Closes the back of a robot's last joint and carries its teaching keys. Datum: joint axis, z = 0 at the output face; 0° toward the side branch.
- Seam: a plane through z = 94 on the axis, rising 27° toward 0°. The housing, 4 mm thick, stops 0.4 below it.
- Skin: from 87 mm round at z = 65 to a rounded square, 82 over its corners, at z = 147.
- Housing seats, round hollows of 5 radius, cut 0.75 into the wall: 0, 50, 100, 140, 180, 220, 260, 310°.
- M3 pillars: radius 28; 75, 180, 285°; tops at z = 139.6. Button head screws M3 x 6, with an O-ring under the head.
- Foam seal, 3 thick, 3.7 wide, squeezed to 2.
- Trim frame, 2.5 high, to hide the screws: 3 mm pegs at radius 34.2, 45° and every 90°.
- Stick-on keypad, 36 mm, with a central tail.
- Side knocks; IP54; 1,000 a year.

Side knocks decide the inside of this cover. Three small screws should only hold it down, so eight ribs run down the wall and reach 3.9 mm past the seam into the housing's seats, with 0.25 mm of play at their middle and 0.1 mm at their edges, which touch the round seats first. The screws have 0.2 mm round them, so the ribs take the knock. They are 2.4 mm thick at the tip and drafted.

It is moulded in ABS, which gives the free-form skin without machining. The wall is 4 mm thick at the seam and thins to 3 mm at the end, which leaves room for the drive board inside. Its edge is a 1.2 mm skirt. Behind it the foam sits in a rebate whose depth sets the squeeze to 2 mm, and the skirt shields it. With a 3 mm wall the rebate's ledge would be only 1.8 mm wide: it would back and squeeze the outer 1.5 mm of the foam, and the other 2.2 mm would hang free, which is too little to count on for IP54. With 4 mm, as thick as the housing's wall, the ledge is 2.8 mm wide and squeezes 2.5 mm of the foam, but only 1.75 mm at the eight seats, where the housing's wall is cut. These stay the weak spots, so a dust and splash test on a closed joint must still show IP54.

The end is sunk by 2.5 mm, so the trim frame lies flush. Under the frame, three wells of 6.4 mm take the screws, with 2 mm of floor standing on each pillar. Four blind holes take the frame's pegs without opening the inside. An 8 mm hole in the middle passes the keypad's tail, and the stuck-on keypad covers it.

The model, in build123d:

```python
"""Keypad cover. A small cover with a hole for the tail of the teaching keys."""

import functools
import math
from build123d import *

CLEAR = {2.5: 2.9, 3: 3.4, 4: 4.5, 5: 5.5, 8: 9}
COVER_WALL = 3  # at the end; at the seam a cover is as thick as its housing
COVER_EDGE = 2
COVER_RIM = 2.8
BEZEL = 2.5
TOP_FULLNESS = 2.4
GASKET_FITTED = 2
SKIRT = 1.2
SEAM_GAP = 0.4
TONGUE_ANGLES, TONGUE, TONGUE_LENGTH = (0, 50, 100, 140, 180, 220, 260, 310), 2.4, 3.5  # ribs of a cover that reach into its housing
SCALLOP_DEPTH = 0.75
SCALLOP_PLAY = 0.25
PEG = 3
PEG_DEPTH = 2
PEG_ANGLES = (45, 135, 225, 315)
WELL, WELL_BOSS, WELL_FLOOR = 6.4, 10, 2
KEYPAD_HOLE = 8
PILLAR_ANGLES = (75, 180, 285)

class SMALL:
    """The small servo joint, as far as its cover needs it. z runs from the face of its output flange toward its cover, x along its branch."""

    r, out, top, belly, belly_at, top_r, seam, slant = 42.5, 57, 90, 43.5, 8, 41, 37, 27
    wall, tongue_depth, pillar_r = 4, 2.5, 28
    z_top = out + top
    z_well = 139.6  # the tops of the pillars


X = Vector(1, 0, 0)
Y = Vector(0, 1, 0)
UP = (Align.CENTER, Align.CENTER, Align.MIN)


def sin(degrees):
    return math.sin(math.radians(degrees))


def cos(degrees):
    return math.cos(math.radians(degrees))


def polar(r, angle, z=0):
    return Vector(r * cos(angle), r * sin(angle), z)


def chamfered(points):
    """A closed outline of (r, z); a third number breaks that corner by so much."""
    out = []
    for before, corner, after in zip([points[-1], *points], points, [*points[1:], points[0]]):
        here = Vector(corner[:2])
        cut = [here + (Vector(p[:2]) - here).normalized() * corner[2] for p in (before, after)] if corner[2:] else [here]
        out += [(round(p.X, 4), round(p.Y, 4)) for p in cut]
    return out


def half_section(points):
    return Plane.XZ * Face(Wire.make_polygon(chamfered(points)))


def around(r, angles, z):
    return [Rot(0, 0, a) * Pos(r, 0, z) for a in angles]


def rounded_square(corner_r, fullness, angle):
    return corner_r * 2 ** (1 / fullness - 0.5) / (abs(cos(angle)) ** fullness + abs(sin(angle)) ** fullness) ** (1 / fullness)


def barrel_radius(j, angle, z):
    """A joint's barrel swells from its mouth to its belly, then narrows to a rounded square."""
    belly = j.out + j.belly_at
    if z < belly:
        return j.belly - (j.belly - j.r) * ((belly - z) / belly) ** 2
    u = (z - belly) / (j.z_top - belly)
    t = 0.35 * u + 0.65 * u * u
    return rounded_square(j.belly - (j.belly - j.top_r) * t, 2 + (TOP_FULLNESS - 2) * t, angle)


def hoop(points):
    return Wire(Edge.make_spline(points, periodic=True, parameters=list(range(len(points) + 1))))


def top_outline(j, inset, z):
    return hoop([polar(barrel_radius(j, a, j.z_top) - inset, a, z) for a in range(135, 495, 15)])


def barrel_hoop(j, z, inset=0):
    return hoop([polar(barrel_radius(j, a, z) - inset, a, z) for a in range(135, 495, 15)])


@functools.cache
def barrel(j, low, high, inset=0):
    return Solid.make_loft([barrel_hoop(j, low + (high - low) * k / 8, inset) for k in range(9)])


def seam_plane(j, lift=0):
    return Plane(origin=(0, 0, j.out + j.seam), x_dir=(cos(j.slant), 0, sin(j.slant)), z_dir=(-sin(j.slant), 0, cos(j.slant))).offset(lift)


def seam_point(j, angle, inset):
    """A point of the slanted seam, in its own plane."""
    r = j.belly
    for _ in range(6):
        r = barrel_radius(j, angle, j.out + j.seam + r * cos(angle) * sin(j.slant) / cos(j.slant)) - inset
    return Vector(r * cos(angle) / cos(j.slant), r * sin(angle))


def tongue_seat(j, angle):
    """The radius at which a tongue of the cover bears in the housing, and the height of the seam there."""
    skin = seam_point(j, angle, 0)
    r = math.hypot(skin.X * cos(j.slant), skin.Y) - j.wall + SCALLOP_DEPTH
    return r, j.out + j.seam + r * cos(angle) * sin(j.slant) / cos(j.slant)


@functools.cache
def cover_skin(j):
    """The top of the barrel, with its rounded edge."""
    low, z_edge = j.out + j.belly_at - 5, j.z_top - COVER_EDGE
    wall = [barrel_hoop(j, low + (z_edge - low) * k / 8) for k in range(9)]
    edge = [wall[-1], *[barrel_hoop(j, z_edge + COVER_EDGE * sin(a), COVER_EDGE * (1 - cos(a))) for a in (28, 56)], top_outline(j, 0.9 * COVER_EDGE, j.z_top)]
    return Solid(Shell([Face(wall[0]), *Shell.make_loft(wall).faces(), *Shell.make_loft(edge).faces(), Face(edge[-1])]))


def make_cover(j):
    with BuildPart() as part:
        add(cover_skin(j))
        split(bisect_by=seam_plane(j), keep=Keep.TOP)
        add(cover_room(j), mode=Mode.SUBTRACT)
        add(tongues(j))
        add(cover_recess(j), mode=Mode.SUBTRACT)
        with Locations(*around(j.pillar_r, PILLAR_ANGLES, j.z_well)):
            Hole(CLEAR[3] / 2, 10)
        with Locations(*peg_places(j, j.z_top - BEZEL)):
            Hole(PEG / 2, PEG_DEPTH)
    return part.part


def cover_inside(j, angle, z):
    """The radius of a cover's hollow. It runs straight from the seam, where the wall backs the gasket, to the end, so that the mould's core draws out."""
    z_end, at = j.z_top - BEZEL - COVER_WALL, seam_point(j, angle, j.wall)
    r_end, r_seam = barrel_radius(j, angle, z_end) - COVER_WALL, math.hypot(at.X * cos(j.slant), at.Y)
    return r_end + (r_seam - r_end) * (z_end - z) / (z_end - j.out - j.seam - at.X * sin(j.slant))


@functools.cache
def cover_room(j):
    """The inside of a cover, with the rebate for its gasket and the bosses that stand on the joint's pillars."""
    z_ceiling = j.z_top - BEZEL - COVER_WALL
    with BuildPart() as part:
        add(barrel(j, j.out + j.belly_at - 7, z_ceiling, SKIRT))
        split(bisect_by=seam_plane(j, GASKET_FITTED - SEAM_GAP), keep=Keep.BOTTOM)
        add(Solid.make_loft([hoop([polar(cover_inside(j, a, z), a, z) for a in range(135, 495, 15)]) for z in (j.out + j.belly_at - 6, z_ceiling)]))
        with Locations(*around(j.pillar_r, PILLAR_ANGLES, j.z_well)):
            Cone(WELL_BOSS / 2 - 0.2, WELL_BOSS / 2, z_ceiling - j.z_well, align=UP, mode=Mode.SUBTRACT)
    return part.part


@functools.cache
def tongues(j):
    """Drafted ribs down a cover's wall. Their ends reach into the housing, which so takes every push on the cover."""
    ribs, z_ceiling = [], j.z_top - BEZEL - COVER_WALL
    for a in TONGUE_ANGLES:
        r, z = tongue_seat(j, a)
        r, z_tip, z_end = r - SCALLOP_PLAY, z - SEAM_GAP - TONGUE_LENGTH, z_ceiling + 1
        lean = (z_end - z_tip) * sin(0.6)
        inside = [(r - j.tongue_depth - lean, z_end), (r - j.tongue_depth, z_tip)]
        plate = Solid.extrude(Face(Wire.make_polygon([(0, -TONGUE / 2, z_tip), (0, TONGUE / 2, z_tip), (0, TONGUE / 2 + lean, z_end), (0, -TONGUE / 2 - lean, z_end)])), X * 2 * j.r)
        tongue, web = (Rot(0, 0, a) * (plate & Solid.extrude(Pos(0, -TONGUE) * half_section([*inside, *outside]), Y * 2 * TONGUE))
                       for outside in ([(r, z_tip, 0.8), (r, z_end)], [(r + j.wall, z_tip), (r + j.wall, z_end)]))
        ribs.append(tongue.fuse(web.split(seam_plane(j, GASKET_FITTED - SEAM_GAP), Keep.TOP)))
    return Compound([rib & barrel(j, j.out + j.belly_at - 12, z_ceiling + 0.5, COVER_WALL - 1) for rib in ribs])


@functools.cache
def cover_recess(j):
    """The sunken top of a cover, and the wells of its screws."""
    z_floor = j.z_top - BEZEL
    with BuildPart() as part:
        add(Solid.make_loft([top_outline(j, COVER_RIM + 0.1, z_floor), top_outline(j, COVER_RIM, j.z_top + 0.5)]))
        with Locations(*around(j.pillar_r, PILLAR_ANGLES, j.z_well + WELL_FLOOR)):
            Cone(WELL / 2 - 0.1, WELL / 2, z_floor - j.z_well - WELL_FLOOR, align=UP)
    return part.part


def peg_places(j, z):
    return around(j.top_r - COVER_RIM - 4, PEG_ANGLES, z)


with BuildPart() as part:
    add(make_cover(SMALL))
    with Locations((0, 0, SMALL.z_top - BEZEL)):
        Hole(KEYPAD_HOLE / 2, COVER_WALL + 1)

result = part.part
```
